Each motor takes twelve coils of this winding direction, 36,000 a year, every one round a lined tooth of a stator with 18 teeth at 20°. Measured from the motor's axis, the wire has room between a flange at 38.7 mm, which stands 4.0 mm over the core's end, and a wall at 47.1 mm; the lined tooth is 6.9 mm wide and 16.1 mm long over ends rounded to 1.4 mm, and a winding needle 2 mm wide must still pass a finished neighbour. Six coils in series carry 9 A rms, or 28 A for 2 s, at up to 125 °C, and since full speed induces 0.19 V crest in each turn, the six should come as near to 21 V as whole turns allow without passing it, with both wire ends on one side of the core.

The voltage sets the turns: 21 / (6 × 0.19) = 18.4, so 18. The wire is 1.0 mm copper with class 180 enamel, needle-wound straight onto the tooth. At 9 A it carries 9 / 0.785 = 11.5 A/mm².

The turns lie in layers of 7, 6 and 5. The first starts at the wall, the second comes back outward, and the third goes inward again but stops about 1.3 mm short of the flange, because the slot narrows toward the bore. While the third layer is laid, the needle has about 2.4 mm between the second layer and the finished neighbour. Two finished coils stand at least 1.5 mm apart.

The wire bends round the tooth's ends at 1.9 mm to its middle in the first layer and 3.5 mm in the last. Each bend moves it a quarter of its 1.06 mm pitch along the tooth. The last turn ends after its run up the slot, which puts both ends on the same side.

The model, in CadQuery:

```python
"""Coil."""

from math import radians, sin, tan
import cadquery as cq

SHEET, SHEETS = 0.35, 38
TOOTH_W = 5.0               # about 1.7 T at rated load
STACK = SHEETS * SHEET
SKIRT = 0.8                 # skirts line the slots from both ends; their wall at the tip, beside a tooth
SKIRT_PLAY = 0.05
SKIRT_GAP = 0.3             # at mid-stack, so that both insulators seat on a short stack; the wire spans it 1 clear of the steel, and varnish fills it
SKIRT_DRAFT = 0.5
SADDLE_H = 1.4              # the bed of a coil on its tooth, rounded to its full height
SKIRT_L = (STACK - SKIRT_GAP) / 2
SKIRT_ROOT = SKIRT + 2 * SKIRT_L * tan(radians(SKIRT_DRAFT))
LINED_W = TOOTH_W + 2 * (SKIRT_PLAY + SKIRT_ROOT)
WIRE_D = 1.0                # class 180 enamelled copper, grade 1; the enamel that parts the turns is not drawn
WIRE_PITCH = 1.06           # over the enamel
LAYER_RISE = WIRE_PITCH * sin(radians(60))      # in a slot each layer lies in the grooves of the last; they cross on the ends
CORNER_RISE = 0.8           # of the bend radius from layer to layer
OUTER_ROW = 46.4            # the first turn, next to the wall, from the axis
LAYER_RUNS = (28, 24, 19)   # straight runs in each layer, four to a turn; laid evenly
EASE = 0.1                  # of the wire before and after a slanted bend
END_H = 1.0                 # where the wire comes into a coil and leaves it


def bent_path(corners):
    """Straights and arcs through corners (point, bend radius)."""
    edges, here = [], corners[0][0]
    for (before, _), (corner, radius), (after, _) in zip(corners, corners[1:], corners[2:]):
        come, go = (corner - before).normalized(), (after - corner).normalized()
        reach = radius * tan(come.getAngle(go) / 2)
        start, end = corner - come * reach, corner + go * reach
        edges += [cq.Edge.makeLine(here, start), cq.Edge.makeTangentArc(start, come, end)]
        here = end
    return edges + [cq.Edge.makeLine(here, corners[-1][0])]


def bent_wire(corners, d):
    path = bent_path(corners)
    return (
        cq.Workplane(cq.Plane(origin=path[0].startPoint(), normal=path[0].tangentAt(0)))
        .circle(d / 2)
        .sweep(cq.Wire.assembleEdges(path), transition="transformed", clean=False)
    )


def level(layer):
    """The z of a wire's middle where it crosses the end of a tooth in that layer."""
    return STACK / 2 + SADDLE_H + (layer + 0.5) * WIRE_PITCH


def flank(layer):
    """The y of a wire's middle where it runs through a slot in that layer."""
    return (LINED_W + WIRE_PITCH) / 2 + layer * LAYER_RISE


def turn_radius(layer):
    return SADDLE_H + WIRE_PITCH / 2 + layer * CORNER_RISE


def coil_runs():
    """The straight runs of a coil, down a slot, across the tooth, up the next slot and across again: (start, end, bend radius after it).
    The layers are laid inward, outward and inward; each bend moves the wire a quarter of its pitch along the tooth."""
    layers = [layer for layer, count in enumerate(LAYER_RUNS) for _ in range(count)]
    runs, x, y, z = [], OUTER_ROW, -flank(0), STACK / 2 + END_H
    for k, (layer, next_layer) in enumerate(zip(layers, layers[1:] + layers[-1:])):
        start, way, radius = cq.Vector(x, y, z), (-1, 1, 1, -1)[k % 4], turn_radius(layer)
        if k % 2:
            y = way * flank(next_layer)
            runs.append((start, cq.Vector(x, y - way * radius, z), radius))
            z += way * radius
        else:
            z = way * level(next_layer)
            runs.append((start, cq.Vector(x, y, z - way * radius if k + 1 < len(layers) else STACK / 2 + END_H), radius))
            y -= way * radius
        x -= (-1) ** next_layer * WIRE_PITCH / 4
    return runs


runs = coil_runs()
corners = [(runs[0][0], 0)]
for (a, b, radius), (c, d, _) in zip(runs, runs[1:]):
    come, go, step = (b - a).normalized(), (d - c).normalized(), c.x - b.x
    bend = (b + come * radius + cq.Vector(step / 2, 0, 0), radius)
    # a bend steps along the tooth: it lies a little aslant, and eases out of one run and into the next
    corners += [(b - come * EASE, WIRE_D), bend, (c + go * EASE, WIRE_D)]

result = bent_wire(corners + [(runs[-1][1], 0)], WIRE_D)
```
